- Holds the moving end of an energy chain to the side of a router's carriage hood.
- Datum: the hood side's outer face, the chain's centre line, and the top of the chain's end link.
- Hood side: upright 2 mm steel sheet. It has a cable window 84 mm wide, whose upper edge lies 4.5 mm below the datum height; above that the sheet is whole.
- Chain: 100 mm wide. Its end link reaches from 2 to 58 mm out from the hood, and has two 5.5 mm holes 74 mm apart, 30 mm out. Their screws go in from inside the link, upward.
- Load: chain and cables weigh about 3 kg. Allow 100 N at the link's far edge for jerks and snags.
- Wood dust, constant reversing.
- 200 a year.

The chain hangs under a shelf and the shelf hangs on an upright sheet, so a piece of rolled angle does the whole job. A 60 x 30 x 5 section has its long leg over the 58 mm of end link and its short leg up the hood, above the cable window where the sheet is whole. Sawn to 100 mm, it is as wide as the chain.

100 N at 58 mm is 5.8 N m. Over 100 x 5² / 6 = 417 mm³ that makes 14 MPa, so mild steel is ample.

The two chain holes, 74 mm apart and 30 mm out, are tapped M5. The screws come up from inside the link, and a thread in the angle saves holding nuts on top. The short leg has two 5.5 mm clearance holes, 50 mm apart and 19 mm up. Sawing and drilling suit 200 a year; a bent bracket would need the same holes and a fold besides.

The part in build123d (millimetres):

```python
"""Chain angle."""

from build123d import *

FRONT = (0, -1, 0)


def grid(xs, ys):
    return [(x, y) for x in xs for y in ys]


def pair(half, middle=0):
    return (middle - half, middle + half)


CLEAR = {4: 4.5, 5: 5.5, 6: 6.6, 8: 9, 10: 11}
CHAIN_PITCH = 56
CHAIN_W = 100
CHAIN_SCREW = 37
CHAIN_ANGLE, CHAIN_ANGLE_SCREWS = (60, 30, 5), grid(pair(25), [19])
HANGS = (Align.CENTER, Align.CENTER, Align.MAX)
CUT = Mode.SUBTRACT


def facing(way, points):
    """Places on a face that looks that way."""
    return [Plane(point, z_dir=way).location for point in points]


def bottom(spots, z=0):
    return [Pos(x, y, z) * Rot(180, 0, 0) for x, y in spots]


def prism(corners, t, plane=Plane.XY, mode=Mode.ADD):
    with BuildSketch(plane) as outline:
        Polygon(*corners, align=None)
    extrude(outline.sketch, t, dir=plane.z_dir, mode=mode)


def holes(places, d, depth):
    with Locations(*places):
        Cylinder(d / 2, depth, align=HANGS, mode=CUT)


reach, high, t = CHAIN_ANGLE
with BuildPart() as p:
    prism([(0, 0), (reach, 0), (reach, t), (t, t), (t, high), (0, high)], CHAIN_W, Plane.YZ.offset(-CHAIN_W / 2))
    holes(bottom(grid(pair(CHAIN_SCREW), [2 + CHAIN_PITCH / 2])), 5, t)
    holes(facing(FRONT, [(x, 0, z) for x, z in CHAIN_ANGLE_SCREWS]), CLEAR[5], t)

result = p.part
```
